The open ends of a toothed belt meet inside a steel slider, and this part ties them to it.

- Belt: HTD 3M, 10 mm wide, steel cords; teeth 1.17 high and 1.74 wide, pointing down.
- Pull: up to 239 N in one end. The difference between the ends, up to 119 N either way, drives the slider.
- Place: a window 47 x 11 mm with 2.7 mm corner radii. Its floor lies 4.88 mm below the roots of the belt's teeth. A 5 mm hole, 3.5 deep and with a 0.3 mm chamfer at its mouth, goes into the floor at the window's middle.
- On one side the floor ends 6 mm from that hole's centre; beyond it the clamp hangs free.
- A separate plate presses the belt down from above.
- It must drop in from above, with no access from below.
- One per slider, 1,000 a year.

One bar holds both ends, so most of the belt's pretension closes inside it and only the 119 N difference reaches the slider. That goes through a peg underneath, 4.97 mm across and 2.5 long with a 0.4 mm chamfer. The hole's chamfer takes another 0.3 mm, so 1.8 mm bears: 119 / (4.97 × 1.8) = 13 MPa. The peg drops into the floor's hole, and the plate above keeps it there, so no screw is needed.

The window allows 43 x 10.6 mm, which gives each end seven teeth. At 239 N a tooth carries 34 N. The grooves are 2 mm wide and 1.28 deep, a little more than the belt's teeth; the standing pull keeps the teeth on one flank, so this play does not show.

It is milled from 6061, since a ball mill cuts round-bottomed grooves directly. Below them 3.6 mm of metal remains, which has to carry the 15.5 mm that overhangs the floor.

CAD program (CadQuery, mm):

```python
"""Belt clamp. Origin in the middle of the toothed face, where the belt's ends meet. The peg underneath passes the thrust to the slider."""

import math
import cadquery as cq

LEAD = 0.4  # lead-in chamfers
BELT_PITCH = 3
PULLEY_TEETH = 24
CORD_OFFSET = 0.38
GROOVE_DEPTH = 1.28
FEED_PER_TURN = PULLEY_TEETH * BELT_PITCH
PULLEY_R = FEED_PER_TURN / (2 * math.pi) - CORD_OFFSET
AXIS_Z = 29
BELT_LAND_Z = AXIS_Z + PULLEY_R
SHOULDER_Z = 35.2
CLAMP_W = 10.6
CLAMP_TEETH = 7
CLAMP_L, CLAMP_H = 2 * CLAMP_TEETH * BELT_PITCH + 1, BELT_LAND_Z - SHOULDER_Z
CLAMP_PEG_D = 5
CLAMP_PEG_L = 2.5
CLAMP_PEG_PLAY = 0.03
CLAMP_GROOVES = [(k + 0.5) * BELT_PITCH for k in range(-CLAMP_TEETH, CLAMP_TEETH)]

clamp = (
    cq.Workplane("XY")
    .rect(CLAMP_L, CLAMP_W)
    .extrude(-CLAMP_H)
    .edges("|Z")
    .fillet(0.5)
    .faces("<Z")
    .workplane(origin=(0, 0, 0))
    .circle((CLAMP_PEG_D - CLAMP_PEG_PLAY) / 2)
    .extrude(CLAMP_PEG_L)
    .faces("<Z")
    .edges()
    .chamfer(LEAD)
)

grooves = (
    cq.Workplane("XZ")
    .pushPoints([(x, 2 - GROOVE_DEPTH) for x in CLAMP_GROOVES])
    .slot2D(4, 2, 90)
    .extrude(CLAMP_W, both=True)
)

result = clamp.cut(grooves)
```
